This part keeps a hose cutter shut in its pouch and is swung aside by a finger.

It hinges on the upper grip's tail, in two aligned 2 mm holes countersunk to 3 mm, one in each flank. Both tails are 22 mm wide. From the hinge axis, the resting place under the lower tail is 32.5 mm away, and the tail's rounded end, which the part must pass on its way off, is 34.2 mm away. Squeezing brings the tails up to 2.9 mm closer at their ends. A bump 0.8 mm high stands on each flank of the lower tail, just behind the resting place, and should be felt as a click.

A spring pushes the tails apart with about 6 N. The tool lives outdoors in mud and water. It must go on by hand after the grips are finished. Yearly need: 20,000.

The load is only 6 N, but the part must spread to go on and click over the bumps, so it is bent from 1.6 mm spring steel wire and nickel plated against rust.

Its four bends lie in one plane. The cross bar's centre is 33.3 mm from the hinge, which puts its inner side at the 32.5 mm resting place. The rounded end of the tail is 1.7 mm further out, so the loop can't slip off until the tails are squeezed. The legs are 22.8 mm apart inside: 0.4 mm clear of each flank, and 0.4 mm too close for each bump, which gives the click.

The ends turn in and reach 4.3 mm into the holes. To fit them, each leg is spread by that much. With the cross bar flexing too, the stress is about 900 MPa, which spring wire takes without a lasting bend. Longer ends would need more spread.

CAD program (CadQuery, mm):

```python
"""Latch loop."""

import cadquery as cq

WIDTH = 22
LOOP_WIRE = 1.6
LOOP_LENGTH = 33.3
LOOP_SPAN, LOOP_END, LOOP_END_R, LOOP_R = WIDTH + LOOP_WIRE + 0.8, 5.5, 2.4, 4

half = LOOP_SPAN / 2
path = (
    cq.Workplane("YZ")
    .moveTo(0, half - LOOP_END)
    .lineTo(0, half - LOOP_END_R)
    .tangentArcPoint((-LOOP_END_R, LOOP_END_R))
    .lineTo(LOOP_R - LOOP_LENGTH, half)
    .tangentArcPoint((-LOOP_R, -LOOP_R))
    .lineTo(-LOOP_LENGTH, LOOP_R - half)
    .tangentArcPoint((LOOP_R, -LOOP_R))
    .lineTo(-LOOP_END_R, -half)
    .tangentArcPoint((LOOP_END_R, LOOP_END_R))
    .lineTo(0, LOOP_END - half)
)
loop = (
    cq.Workplane("XY", origin=(0, 0, half - LOOP_END))
    .circle(LOOP_WIRE / 2)
    .sweep(path)
)

result = loop
```
